One sheet of a servomotor's stator stack, 200 mm long. Datum: the motor's axis.

- Housing: an aluminium seat 170.00 across. Heated to 200 °C it opens by 0.72 mm, the stack drops in, and the shrink alone holds it at 110 °C.
- Rotor: 115 across, eight poles, up to 4,500 rpm, so the field turns at up to 300 Hz. It needs 1 mm of running gap.
- Winding: twelve coils, one to a tooth. Each coil side takes about 96 mm². A slot also holds 0.5 mm of insulation all round, a 1 mm wedge toward the rotor, and 2.5 mm between its two coils. A needle lays the wire from the bore.
- The sheets are joined by weld seams along the outside, which must not touch the housing.
- Torque: 148 N m at the peak.
- About 1.7 million sheets a year.

At 300 Hz eddy currents decide the sheet: their loss goes with thickness squared, so this is 0.35 mm M270-35A. At 1.7 million a year a progressive die punches slots and bore and blanks the ring.

The bore is 117, which gives the 1 mm gap. Teeth are 16 mm wide with parallel flanks, so the flux meets the same section all along. It splits behind each tooth, and the ring there is at least 8.7 mm deep, more than half a tooth. The slots run from radius 61 to 75.5, and a 3.5 mm mouth lets the needle through.

The outside is 170.25, with +0.12 and nothing below: the blank may grow as the die wears, but a smaller one would lose its grip when hot. The largest still drops into the heated housing with 0.35 mm to spare.

Six weld notches, about 2 mm deep, lie behind teeth, where the ring has iron in hand.

CAD program (CadQuery, mm):

```python
"""Stator lamination."""

import math
import cadquery as cq

SHEET_T = 0.35  # thin, low-loss and varnished: the flux turns at up to 300 Hz
STATOR_D = 170
SHRINK_FIT = 0.25  # the housing gains 0.002 a kelvin on the stack: 0.08 is left at 110 C, and grips with over 3000 N m
STATOR_BORE = 117
SLOTS = 12
SLOT_ANGLE = 360 / SLOTS
TOOTH_W = 16
SLOT_TOP, SLOT_FLOOR, SLOT_MOUTH, SLOT_R = 61, 75.5, 3.5, 1
WELD_NOTCHES, WELD_NOTCH_D = 6, 4


def tan(degrees):
    return math.tan(math.radians(degrees))


def slot_half_width(radius):
    """Between the parallel flanks of two teeth, at that distance along the slot's middle."""
    return radius * tan(SLOT_ANGLE / 2) - TOOTH_W / 2 / math.cos(math.radians(SLOT_ANGLE / 2))


def slot_body(inset=0):
    """A slot along x without its mouth; inset gives the inside of its liner."""
    flank = inset / math.cos(math.radians(SLOT_ANGLE / 2))
    half = [(r, slot_half_width(r) - flank) for r in (SLOT_TOP + inset, SLOT_FLOOR - inset)]
    return (
        cq.Workplane("XY")
        .polyline([(r, -v) for r, v in half] + half[::-1])
        .close()
        .extrude(SHEET_T)
        .edges("|Z")
        .fillet(SLOT_R - inset)
    )


slot = slot_body().val()
slots = (
    cq.Workplane("XY")
    .polarArray(0, SLOT_ANGLE / 2, 360, SLOTS)
    .eachpoint(lambda loc: slot.moved(loc))
)

lamination = (
    cq.Workplane("XY")
    .circle((STATOR_D + SHRINK_FIT) / 2)
    .circle(STATOR_BORE / 2)
    .extrude(SHEET_T)
    .cut(slots)
)

mouths = (
    cq.Workplane("XY")
    .polarArray(SLOT_TOP - 1, SLOT_ANGLE / 2, 360, SLOTS)
    .rect(2 * SLOT_MOUTH, SLOT_MOUTH)
    .extrude(SHEET_T)
)
weld_notches = (  # the seams lie below the outside
    cq.Workplane("XY")
    .polarArray(STATOR_D / 2, 0, 360, WELD_NOTCHES)
    .circle(WELD_NOTCH_D / 2)
    .extrude(SHEET_T)
)

result = lamination.cut(mouths).cut(weld_notches)
```
